The top of a battery's control unit is seen from above and gets rain and dust. The housing beneath is already sealed, so this part only gives it a tidy top and carries no structural load. Datum: the unit's centre line, front face and underside; x right, y back, z up, in millimetres.

- Housing cheeks at x = ±311, tops at z = 165; finish level with them.
- Front seat at y = 9.5, tapped M4 at x = 0 and ±298, z = 155.5. Screw heads below reach z = 147.8.
- Rear seat at y = 192, tapped M4 at x = 0 and ±298, z = 125.
- A hatch of 138 x 130 lies level in the top, centred at (-230, 96).
- A carry handle's two ends drop in from above: x = 41 to 66 and 252 to 277, y = 77 to 107.
- The handle's well drains to the rear over a floor at z = 111.
- It must be earthed through its screws. 20,000 a year.

Both screw rows are on upright faces, so the sheet folds down at front and rear, and no screw shows on top. It is 620 mm wide, which leaves 1 mm to each cheek.

The front lip ends at z = 149.5, just above the screw heads below it. The rear skirt reaches down to z = 117, far enough to take its screws. It stops 6 mm above the well's floor, so rain runs out underneath.

The hatch lies in an opening of 139 x 131 mm, with 0.5 mm all round. Two openings of 28 x 32 mm let the handle's ends pass.

Aluminium 5052-H32, 1.5 mm thick, resists weather even where the coating is scratched, and takes the bends at an inner radius equal to its thickness. The plate is pierced and blanked flat, then lip and skirt are bent on the brake. Powder coating follows, with the screw seats masked so that they stay bare for the earth.

The model, in OpenSCAD:

```openscad
// Top plate.

$fn = 96;

LINK_H = 165;
CLEAR_M4 = 4.5;  // ISO 273 clearance hole
FACE_Y = 8;
REAR_Y = 192;
CHEEK_IN = 311;
PLATE_T = 1.5;  // thickness of the sheet
TOP_X = CHEEK_IN - 1;
TOP_LIP_Z = 149.5;
TOP_SKIRT_Z = 117;
TOP_SCREW_X = [-298, 0, 298];
TOP_FRONT_SCREW_Z = 155.5;
TOP_REAR_SCREW_Z = 125;
HATCH_X = -230;
HATCH_Y = 96;
HATCH_L = 138;
HATCH_W = 130;
HANDLE_X = 159;
HANDLE_Y = 92;
HANDLE_L = 194;
HANDLE_W = 30;
HANDLE_T = 4;
HANDLE_FOOT = 21;
SIDES = [-1, 1];
CORNER_R = 2;  // lower corners of the lip and skirt
eps = 0.01;

module rounded_rect(l, w, r) {
    offset(r) square([l - 2 * r, w - 2 * r], center = true);
}

// Side view of the space under a skin, with its upper corners rounded.
module bent_outline(inset, r) {
    front = FACE_Y + inset;
    rear = REAR_Y + PLATE_T - inset;
    hull() {
        for (y = [front + r, rear - r])
            translate([y, LINK_H - inset - r]) circle(r);
        translate([front, TOP_SKIRT_Z - 5 - inset]) square([rear - front, 1]);
    }
}

// Sheet bent to an inner radius of its own thickness.
module folded() {
    rotate([90, 0, 90])
        linear_extrude(2 * TOP_X + 2, center = true)
            difference() {
                bent_outline(0, 2 * PLATE_T);
                bent_outline(PLATE_T, PLATE_T);
            }
}

// Front view down to z = low, extruded from y = from to y = to.
module trim(low, from, to) {
    translate([0, to, 0])
        rotate([90, 0, 0])
            linear_extrude(to - from)
                hull() {
                    for (s = SIDES)
                        translate([s * (TOP_X - CORNER_R), low + CORNER_R]) circle(CORNER_R);
                    translate([-TOP_X, LINK_H]) square([2 * TOP_X, 1]);
                }
}

// Screw hole through the sheet whose lower y face is at y.
module bore(x, y, z) {
    translate([x, y - eps, z])
        rotate([-90, 0, 0])
            cylinder(d = CLEAR_M4, h = PLATE_T + 2 * eps);
}

difference() {
    intersection() {
        folded();
        union() {
            trim(TOP_LIP_Z, FACE_Y - 1, REAR_Y - 10);
            trim(TOP_SKIRT_Z, FACE_Y + 10, REAR_Y + PLATE_T + 1);
        }
    }

    translate([0, 0, LINK_H - PLATE_T - eps])
        linear_extrude(PLATE_T + 2 * eps) {
            translate([HATCH_X, HATCH_Y])
                rounded_rect(HATCH_L + 1, HATCH_W + 1, 6.5);
            // the handle's feet pass here
            for (s = SIDES)
                translate([HANDLE_X + s * (HANDLE_L + HANDLE_FOOT - HANDLE_T - 2) / 2, HANDLE_Y])
                    rounded_rect(HANDLE_FOOT + HANDLE_T + 3, HANDLE_W + 2, 1.5);
        }

    for (x = TOP_SCREW_X) {
        bore(x, FACE_Y, TOP_FRONT_SCREW_Z);
        bore(x, REAR_Y, TOP_REAR_SCREW_Z);
    }
}
```
